- Links two joint drives in a robot's hip: from the roll drive's output, which faces forward, to the yaw drive's, which faces up.
- Datum: the point where the roll and yaw axes cross.
- Roll output: face 16 ahead. Yaw output: face 48.5 below.
- Both outputs: 34 across, six M4 threads on a 24 circle, a 6 mm pilot, and a 3 mm dowel 12 from the axis, above and behind it respectively.
- Roll drive's drum: radius 37 about the roll axis, behind its output.
- The thigh's top, 76 across, turns 1 mm below the yaw face.
- A 2 mm plastic cover goes over the front half, flush with the thigh. It needs two 6 mm holes in the front.
- Loads: 30 N m of roll torque, and up to 74 N m of tilt in a stumble.
- 2,000 a year.

An L does it: an upright ahead of the roll drive, and a round base under its drum. The base's top is 38 below the roll axis, 1 mm clear of the drum, which leaves it 10.5 thick.

The upright is 7 mm thick and widens from its 36 mm hub to 40 at the root, with 4.5 mm fillets. The cover's lower hole is its weakest place: 74 N m over 267 mm³ makes about 280 MPa. That is past the yield of 6061, and little more than half that of 7075. The pilot hole serves as the cover's upper one.

The base's rear half is 76 across and shows; its front is cut to 70.4, which leaves 0.8 inside the cover. An arc-shaped hollow, 6.5 deep, lightens it from below.

It is milled from a block. The screw holes close to the upright are drilled in a jig, because a spindle can't reach them.

The part in OpenSCAD (millimetres):

```openscad
// Hip yoke.

$fn = 144;
eps = 0.01;

HIP_YAW_DROP = 48.5;
RUN_GAP = 1;
DOWEL_PROUD = 3;
DRILL_POINT = 0.3;  // length of a drill's point, in diameters

// the drive's output flange
spigot_d = 6;
dowel_d = 3;
screw_circle_d = 24;
screw_clearance = 4.5;
screw_sink = 8.96;  // ISO 10642 head
play = 0.02;

CAP_WALL = 2;
PEG_HOLE_D = 6;
YOKE_HUB_R = 18;
YOKE_PEG_Z = -22;
face = 16;
drum_r = 37;
base_r = 38;
thick = 7;
root = 20;

top = -drum_r - RUN_GAP;
covered = base_r - CAP_WALL - 0.8;
foot = root + 4.5;
foot_fillet = 4.5;
base_thick = HIP_YAW_DROP + top;
hollow_depth = 6.5;

function polar(r, a) = [r * cos(a), r * sin(a)];
function arc(r, from, to, centre = [0, 0], n = 48) =
    [for (i = [0 : n]) centre + polar(r, from + (to - from) * i / n)];

// A hole from the origin along +z, with a 45 degree countersink of diameter sink.
module hole(d, depth, sink, blind = false) {
    r = d / 2;
    end = blind
        ? [[r, depth], [0, depth + d * DRILL_POINT]]
        : [[r, depth + eps], [0, depth + eps]];
    rotate_extrude()
        polygon(concat([[0, -eps], [sink / 2 + eps, -eps], [r, sink / 2 - r]], end));
}

module reamed(d, depth, blind = false) {
    hole(d + play, depth, d + play + 0.6, blind);
}

// In a link of that thickness on an output flange: six screws, the pilot and the dowel.
module output_holes(thickness) {
    for (k = [0 : 5])
        rotate(k * 60)
            translate([screw_circle_d / 2, 0, thickness])
                mirror([0, 0, 1])
                    hole(screw_clearance, thickness, screw_sink);
    reamed(spigot_d, thickness);
    translate([0, screw_circle_d / 2, 0])
        reamed(dowel_d, DOWEL_PROUD + 1, blind = true);
}

// The upright plate: a round hub whose tangent sides flare into the base.
module plate_profile() {
    v = top + foot_fillet;
    tilt = atan2(v, foot) + acos((YOKE_HUB_R + foot_fillet) / norm([foot, v]));
    polygon(concat(
        [[-foot, top - 1], [foot, top - 1]],
        arc(foot_fillet, 270, 180 + tilt, [foot, v]),
        arc(YOKE_HUB_R, tilt, 180 - tilt, n = 96),
        arc(foot_fillet, -tilt, -90, [-foot, v])
    ));
}

module base_profile() {
    circle(covered);
    intersection() {
        circle(base_r);
        translate([-50, 0.2]) square([100, 49.8]);
    }
}

module hollow_profile() {
    mid_r = (YOKE_HUB_R + base_r - 3) / 2;
    end_r = (base_r - YOKE_HUB_R - 5) / 2;
    polygon(concat(
        arc(mid_r + end_r, -5, 185, n = 96),
        arc(end_r, 185, 365, polar(mid_r, 185)),
        arc(mid_r - end_r, 185, -5, n = 96),
        arc(end_r, 175, 355, polar(mid_r, -5))
    ));
}

difference() {
    union() {
        rotate([90, 0, 0])
            translate([0, 0, face])
                linear_extrude(thick) plate_profile();
        translate([0, 0, -HIP_YAW_DROP])
            linear_extrude(base_thick) base_profile();
    }

    // a hollow in its underside
    translate([0, 0, -HIP_YAW_DROP - eps])
        linear_extrude(hollow_depth + eps) hollow_profile();

    // the outputs of the roll drive and of the yaw drive
    translate([0, -face, 0]) rotate([90, 0, 0]) output_holes(thick);
    translate([0, 0, -HIP_YAW_DROP]) output_holes(base_thick);

    translate([0, -face, YOKE_PEG_Z]) rotate([90, 0, 0]) reamed(PEG_HOLE_D, thick);
}
```
